The upper rear wall of a laser welding cabin is closed by two sheets side by side, so 40 are made a year. Measured from the wall's middle and from the floor, each half reaches from 0 to the corner post at 1,440 mm, and from a seam at 2,250 up to the roof frame at 3,230. Steel tubes 40 mm wide stand behind it, centred at 0, 710 and 1,420, with cross tubes centred at 2,250 and 3,210. Only scattered laser light reaches this height, and nobody leans on it.

Scattered light needs a closed metal wall but no second layer, so a single sheet of 2 mm DC01 does the job. It is laser cut, stitched to the tubes by welding and painted with the wall.

The sheet measures 1,438.5 by 978.5 mm and weighs 22 kg, which two people place easily. It keeps 0.75 mm from the middle line and from the post, 1 mm from the seam's centre and 0.5 mm from the roof frame. Those gaps let it drop into a welded frame without trimming, and the middle and lower seams have a tube behind them.

The upright at 710 mm halves the width, so the largest free field is 670 by 920 mm. The sheet therefore stays a plain rectangle, without folds or holes.

The part in CadQuery (millimetres):

```python
"""Rear upper skin, seen from outside: x runs from the sheet's own middle, which lies 720 from the wall's middle; y is the height above the floor, and z points out of the cabin."""

import cadquery as cq

WIDTH = 3000
HEIGHT = 3290
POST = (60, 60, 5)
SKIN_T = 2
SEAM = 2
P = POST[0]
HALF, EAVES = WIDTH / 2, HEIGHT - P
INNER = HALF - P
DOOR_HEAD = 2250

SKIN_TOP = EAVES - 0.5


def skin(width, low, high):
    return cq.Workplane("XY", origin=(0, low, 0)).box(width, high - low, SKIN_T, centered=(True, False, False))


result = skin(INNER - 1.5, DOOR_HEAD + SEAM / 2, SKIN_TOP)
```
